A hand-swung bar indexes a collet indexer's spindle through a split collar. This half joins the bar to a sprung pawl. Origin: spindle axis at the collar's seat; z points to the nose.
- Fixed dovetail land: 56 mm across at z 0, 59 mm at z 6.
- Spindle: 58 mm ratchet, z 11.5 to 17.5; 68 mm shoulder from z 21.5.
- The other half meets it at y 0, with M4 screws at x ±34.5, z 11.
- Pawl: 5 mm round, z 14.5, lying 35° from x toward y, 1.5 mm beside the radius. Behind it come a spring and an M6 plug; a 2 mm pin stops it turning.
- Bar: 6.35 × 12.7 mm, inner face at x 43, on 4 mm cross pins at (y 12, z 13) and (y 4.6, z 8.9).
- Swing: 95°, limited both ways by a fixed 5 mm pin at (-39.5, 24.5), reaching z 3.
- About 1 N m; coolant, chips; 500 a year.

A closed ring could not pass the 68 mm shoulder or hook under the dovetail, so the collar is split at the axis. This half combines a ring, an ear and a lug. At 500 a year, investment casting in steel forms them together and leaves the underside, which turns on the seat, and the joint, bore, slot and holes to be machined.

The bore follows the dovetail with 0.1 mm of play on the diameter, which holds the collar down. Above it, 59.1 mm clears the ratchet. The 21 mm height stays 0.5 mm below the shoulder.

The ear carries bar and pawl. A slot 6.5 mm wide takes the bar's sideways push, and the two cross pins fix its angle. The pawl's bore is 5 mm, which is also the tapping size for M6, so the plug screws into the same hole.

The lug's face at y = 22 mm meets the stop pin at rest, and the ear's flank meets it after 95°. The lug also gives one M4 screw enough metal.

The model, in FreeCAD:

```python
"""Ratchet collar."""

from math import cos, radians, sin, tan

import FreeCAD as App
import Part
from FreeCAD import Vector


def polar(r, angle):
    return r * cos(radians(angle)), r * sin(radians(angle))


def slope(angle):
    return tan(radians(angle))


PLAY, TIGHT = 0.04, 0.02  # running and press fits, on the diameter
LAND_D, LAND_H, LAND_ANGLE = 56, 6, 14  # dovetail land that keeps the collar on
LAND_TOP_D = LAND_D + 2 * LAND_H * slope(LAND_ANGLE)
STOP_AT = (-39.5, 24.5)
STOP_D = 5
COLLAR_R = 38
COLLAR_H = 21
COLLAR_ROUND = 6
COLLAR_PLAY = 0.1
LUG_X, LUG_FAR = 40.5, STOP_AT[1] - STOP_D / 2
EAR_X, EAR_Y, SWING = 63, 14, 95  # six teeth a stroke
CAP_SCREW_X = 34.5
CAP_SCREW_Z = 11
CAP_TAP = 10
CAP_DRILL = 13
BAR_X = 43
BAR_T = 6.35
BAR_ANGLE = 29
BAR_SLOT, BAR_SLOT_DEPTH, BAR_PIN_D, BAR_PIN_L, BAR_PIN_PITCH = 6.5, 19, 4, 24, 8.5
BAR_PINS = [(12 - y, 13 - z) for y, z in (polar(s, BAR_ANGLE) for s in (0, BAR_PIN_PITCH))]
PAWL_D = 5
PAWL_FLAT = 1.5
PAWL_ANGLE = 35
PAWL_Z = 14.5
PAWL_FACE = polar(EAR_X, PAWL_ANGLE)[0] + polar(EAR_Y, PAWL_ANGLE)[1]
PLUG_TAP = 10
GUIDE_D, GUIDE_L, GUIDE_R = 2, 12, 34.5  # keeps the pawl from turning
PAWL_AT = Vector(*polar(PAWL_FLAT, PAWL_ANGLE - 90), PAWL_Z)
PAWL_WAY = Vector(*polar(1, PAWL_ANGLE), 0)
PAWL_SIDE = Vector(*polar(1, PAWL_ANGLE + 90), 0)
GUIDE_AT = (PAWL_AT + PAWL_SIDE * (PAWL_FLAT + GUIDE_D / 2 + PLAY)
            + Vector(0, 0, COLLAR_H - PAWL_Z) + PAWL_WAY * GUIDE_R)


def hole(shape, at, way, *steps):
    """A stepped hole; each step is (diameter, depth)."""
    for d, depth in steps:
        shape = shape.cut(Part.makeCylinder(d / 2, depth, at, way))
    return shape


# Round body, the half at y > 0
body = Part.makeCylinder(COLLAR_R, COLLAR_H)
body = body.makeFillet(COLLAR_ROUND, [e for e in body.Edges if e.CenterOfMass.z > COLLAR_H - 0.01])
body = body.common(Part.makeBox(4 * COLLAR_R, 2 * COLLAR_R, 2 * COLLAR_H, Vector(-2 * COLLAR_R, 0, -1)))

# Lug
lug = Part.makeBox(LUG_X, LUG_FAR, COLLAR_H, Vector(-LUG_X, 0, 0))
lug = lug.makeFillet(COLLAR_ROUND, [e for e in lug.Edges
                                    if e.CenterOfMass.x < -LUG_X + 0.01 and e.CenterOfMass.z > COLLAR_H - 0.01])

# Ear
stop = App.Rotation(Vector(0, 0, 1), -SWING - PAWL_ANGLE).multVec(Vector(STOP_AT[0], STOP_AT[1], 0))
flank = Vector(*polar(stop.y - STOP_D / 2, PAWL_ANGLE + 90), 0)  # meets the stop pin at full swing
outline = Part.makePolygon([Vector(0, 0, 0), Vector(EAR_X, 0, 0), Vector(EAR_X, EAR_Y, 0),
                            flank + PAWL_WAY * PAWL_FACE, flank, Vector(0, 0, 0)])
ear = Part.Face(outline).extrude(Vector(0, 0, COLLAR_H))
ear = ear.makeFillet(4, [e for e in ear.Edges
                         if e.BoundBox.ZLength > COLLAR_H - 0.01
                         and e.CenterOfMass.y > 1 and e.CenterOfMass.x > COLLAR_R])

collar = body.fuse(lug).fuse(ear).removeSplitter()

# Dovetail bore
bore_r = (LAND_TOP_D + COLLAR_PLAY) / 2
collar = collar.cut(Part.makeCone((LAND_D + COLLAR_PLAY) / 2, bore_r, LAND_H))
collar = collar.cut(Part.makeCylinder(bore_r, COLLAR_H - LAND_H, Vector(0, 0, LAND_H)))

# Bar slot and pins
collar = collar.cut(Part.makeBox(BAR_SLOT, 2 * BAR_SLOT_DEPTH, COLLAR_H,
                                 Vector(BAR_X + BAR_T / 2 - BAR_SLOT / 2, -BAR_SLOT_DEPTH, 0)))
for y, z in BAR_PINS:
    collar = hole(collar, Vector(EAR_X, y, z), Vector(-1, 0, 0), (BAR_PIN_D, BAR_PIN_L))

# Cap screws
for x in (-CAP_SCREW_X, CAP_SCREW_X):
    collar = hole(collar, Vector(x, 0, CAP_SCREW_Z), Vector(0, 1, 0), (4, CAP_TAP), (3.3, CAP_DRILL))

# Pawl and its guide pin
collar = hole(collar, PAWL_AT + PAWL_WAY * PAWL_FACE, PAWL_WAY * -1, (6, PLUG_TAP), (PAWL_D, PAWL_FACE))
collar = hole(collar, GUIDE_AT, Vector(0, 0, -1), (GUIDE_D - TIGHT, GUIDE_L))

result = collar.removeSplitter()
Part.show(result)
```
